A robot's controller card and motor driver logic need a steady 3.3 V at roughly 50 mA, and briefly up to 250 mA, from batteries that give 4.8 V, or 6.6 V with fresh alkaline cells. The part that supplies it is soldered by beginners into three 0.8 mm holes in line at 2.54 mm pitch in a 1.6 mm board; a terminal block 8.5 mm high begins 3.3 mm from the middle hole, along the row. It is cooled only by room air, and 500 a year are used.

In steady use on fresh alkaline cells it turns (6.6 − 3.3) x 0.05 = 0.17 W into heat, which a small leaded transistor case sheds without a heat sink. The chip and its lead frame are moulded into epoxy, which insulates and seals them.

The body is a 4.8 mm cylinder, 4.8 mm high, cut flat on one side. The flat shows a beginner which way round it goes. With a radius of 2.4 mm it clears the terminal block.

The legs leave the body close together, and the outer two are cranked outwards to the 2.54 mm grid, which gives more room between solder joints. The body stands 3 mm above the board, so the crank is clear of the board. A crank right against the body's underside would leave no straight leg, and bending a leg there can crack the epoxy that seals it; at least 0.8 mm must stay straight. The crank therefore starts 1.4 mm under the body: 0.8 mm of straight leg, and 0.6 mm for the inner radius of the bend, which the model draws as a square corner. With a crank 0.5 mm thick, 3 − 1.4 − 0.5 = 1.1 mm remains above the board. The 0.6 mm legs end 3 mm below the board's top, 1.4 mm through it.

The model, in build123d:

```python
"""Regulator. TO-92 with its legs spread to the grid."""

from build123d import *

CUT = Mode.SUBTRACT
SIDES = (-1, 1)  # the two outer legs, either side of the middle one
GRID, DIP_ROWS, LEG_L = 2.54, 7.62, 3  # legs end this far under the board's top
TERMINAL_PITCH = 3.5
STRIP_AT, STRIP_WAYS, POWER_AT, POWER_WAYS = (50.3, 3.9), 12, (74.4, -24.9), 3
BRIDGE_AT, BRIDGE_PINS, SPARE_AT, SPARE_PINS = (61.4, -14.85), 16, (61.4, 7.5), 18
BUZZER_AT = (71.2, 24.2)
BUZZER_PITCH = 7.6
HEADER_AT = (79.7, 20.6)
REGULATOR_AT = (73.4, -18.2)
LINKS = {  # centre, span, direction
    "Long link": ((77.8, 0), 9 * GRID, 90),
    "Far link": ((81, 6.6), 3 * GRID, 90),
    "Near link": ((81, -3.8), 3 * GRID, 90),
    "Red link": ((74.8, -4.45), 3.5 * GRID, 0),
}
EDGE_X = 91.3
CONTACTS = 40
CONTACT_PITCH = 1.27
TAIL_ROWS = (-6.3, -4.4, -2.5, -0.6)  # behind the housing: two rows for the upper contacts, two for the lower


def block(x, y, z, mode=Mode.ADD):
    """A box between pairs of coordinates; a single number is a width about the axis."""
    spans = [sorted(s) if isinstance(s, tuple) else (-s / 2, s / 2) for s in (x, y, z)]
    with Locations(tuple((a + b) / 2 for a, b in spans)):
        Box(*(b - a for a, b in spans), mode=mode)


def rod(d, z0, z1, at=((0, 0),), mode=Mode.ADD):
    """Upright cylinders from z0 to z1."""
    with Locations(*[(x, y, (z0 + z1) / 2) for x, y in at]):
        Cylinder(d / 2, abs(z1 - z0), mode=mode)


def row(count, pitch):
    return [(k - (count - 1) / 2) * pitch for k in range(count)]


def dip_pins(pins):
    """Pin 1 first; the notch is toward -y."""
    ys = row(pins // 2, GRID)
    return [(DIP_ROWS / 2, y) for y in ys] + [(-DIP_ROWS / 2, y) for y in reversed(ys)]


def tail_pins():
    """The upper contacts 1 to 40 from the card's left, then the lower ones."""
    ys = row(CONTACTS, -CONTACT_PITCH)
    return [(TAIL_ROWS[level + k % 2], y) for level in (0, 2) for k, y in enumerate(ys)]


def board_parts():
    """Each leaded part: its place and direction, its pins in its own frame, and their drill."""
    pair = lambda span: [(x, 0) for x in row(2, span)]
    return {
        "Motor terminal": (STRIP_AT, -90, [(x, 0) for x in row(STRIP_WAYS, -TERMINAL_PITCH)], 1.1),
        "Power terminal": (POWER_AT, 0, [(x, 0) for x in row(POWER_WAYS, TERMINAL_PITCH)], 1.1),
        "Bridge socket": (BRIDGE_AT, 0, dip_pins(BRIDGE_PINS), 0.8),
        "Spare socket": (SPARE_AT, 0, dip_pins(SPARE_PINS), 0.8),
        "Buzzer": (BUZZER_AT, 180, pair(BUZZER_PITCH), 0.8),
        "Header": (HEADER_AT, 0, pair(GRID), 1.0),
        "Regulator": (REGULATOR_AT, 90, [(x, 0) for x in row(3, GRID)], 0.8),
        "Edge connector": ((EDGE_X, 0), 0, tail_pins(), 0.8),
        **{name: (at, angle, pair(span), 0.8) for name, (at, span, angle) in LINKS.items()},
    }


with BuildPart() as regulator:
    with BuildSketch(Plane.XY.offset(3)):
        Circle(2.4)
        with Locations((0, -1.4)):
            Rectangle(5, 5, align=(Align.CENTER, Align.MAX), mode=CUT)
    extrude(amount=4.8)
    rod(0.6, -LEG_L, 1.1, board_parts()["Regulator"][2])
    rod(0.6, 1.1, 3)
    rod(0.6, 1.6, 3, [(side * GRID / 2, 0) for side in SIDES])  # 0.8 stays straight, to spare the epoxy, and 0.6 is for the bend's radius
    for side in SIDES:
        block((side * (GRID / 2 - 0.3), side * (GRID + 0.3)), 0.6, (1.1, 1.6))

result = regulator.part
```
